Between the robot's silver rear shell and its top cover there is an open strip, 45 mm high, all round the back. Please design the black piece that closes it.

Heights are from the ground. The shell's top edge is at 193. Its inner face has a radius of 521 about the robot's centre, and above 120 it leans forward: the whole curve shifts toward the robot's front by 0.3 mm for each mm of height, and keeps its radius. The top cover's lower edge is at 238. At the sides, similar black pieces end 321.5 mm behind the robot's centre.

The piece stays with the rear shell when a fitter pulls that off backward to reach the battery, and the top cover remains in place. It carries no load, only knocks and cleaning. The joint with the shell should show no gap or glue. One per robot, 500 a year.

It must leave with the shell and slip out from under the top cover, so it can overlap the first but not the second. The band starts at 178, which gives a 15 mm lap behind the shell for bonding, hidden from outside. It ends at 236, 2 mm below the top cover's edge, and nothing hooks when the shell is drawn back.

For a long curved skin in these numbers I choose 3 mm ABS, thermoformed on an open mould, trimmed and painted black.

Up to 202 the face follows the shell's lean, 0.1 mm behind it for the glue. Between 202 and 209 it steps in by about 10 mm and then rises straight. The step makes the strip read as a dark groove, and stiffens the thin skin along its length. The ends stop 322.5 mm behind the centre, which leaves a 1 mm seam to the side pieces.

The model, in CadQuery:

```python
"""Rear band."""

import math
import cadquery as cq

BOW_R, HALF_W, CORNER_R = 524, 406, 45
WALL, BOND, SEAM = 3, 0.1, 1  # formed ABS, glue line, gap between covers
SHELL_TOP = 193
RIM_Z = 238
LEAN_Z = 120
LEAN = 0.3
BLACK, GROOVE, BAND_TOP, LAP = WALL + BOND, 13, RIM_Z - 2, 15  # the black covers lie behind the silver ones and end under the top cover's rim, so each pulls straight off
STEP_Z = 202
BACK = LEAN * (STEP_Z - LEAN_Z)
BAND_ROWS = ((150, BLACK, LEAN * (150 - LEAN_Z), 0), (STEP_Z, BLACK, BACK, 5), (STEP_Z + 7, GROOVE, BACK, 6), (275, GROOVE, BACK, 0))
REAR_SEAM = 322


def plan(inset, back=0):
    r, w = BOW_R - inset, HALF_W - inset
    y = math.sqrt(r * r - w * w)
    outline = (
        cq.Workplane("XY")
        .moveTo(-w, -y)
        .threePointArc((0, -r), (w, -y))
        .lineTo(w, y - back)
        .threePointArc((0, r - back), (-w, y - back))
        .close()
    )
    face = cq.Face.makeFromWires(outline.val())
    return face.fillet2D(CORNER_R - inset, face.Vertices())


def runs(rows, wall):
    """The profile through the rows, moved in by wall: straights of two points (inset, back, z) and blends of three."""
    points = []
    for k, (z, inset, back, r) in enumerate(rows):
        near = rows[max(k - 1, 0):k + 2]
        leans = [math.atan2(b[1] - a[1], b[0] - a[0]) for a, b in zip(near, near[1:])]
        lean, turn = sum(leans) / len(leans), leans[-1] - leans[0]
        mitre = wall / math.cos(turn / 2)
        points.append((cq.Vector(inset + mitre * math.cos(lean), back, z - mitre * math.sin(lean)), r - math.copysign(wall, turn)))
    out, last = [], points[0][0]
    for (a, _), (p, r), (b, _) in zip(points, points[1:], points[2:]):
        u, v = (p - a).normalized(), (b - p).normalized()
        half = u.getAngle(v) / 2
        reach = r * math.tan(half)
        out += [(last, p - u * reach), (p - u * reach, p + (v - u).normalized() * (r / math.cos(half) - r), p + v * reach)]
        last = p + v * reach
    return [*out, (last, points[-1][0])]


def skin(rows, wall=0):
    """The solid inside a cover's outer face, or inside its wall."""
    zones = []
    for run in runs(rows, wall):
        faces = [plan(p.x, p.y).moved(cq.Location((0, 0, p.z))) for p in run]
        rise = run[-1] - run[0]
        if abs(rise.x) + abs(rise.y) < 1e-6:
            zones.append(cq.Solid.extrudeLinear(faces[0], rise))
        else:
            zones.append(cq.Solid.makeLoft([f.outerWire() for f in faces]))
    return cq.Workplane(obj=zones[0].fuse(*zones[1:]).clean())


def keep(part, x, y, z):
    """Trims the part to a box."""
    box = cq.Workplane("XY").box(*(max(v) - min(v) for v in (x, y, z)), centered=False)
    return part.intersect(box.translate((min(x), min(y), min(z))))


WIDE = (-600, 600)

band = skin(BAND_ROWS).cut(skin(BAND_ROWS, WALL))
band = keep(band, WIDE, (REAR_SEAM + SEAM / 2, WIDE[1]), (SHELL_TOP - LAP, BAND_TOP))

result = band
```
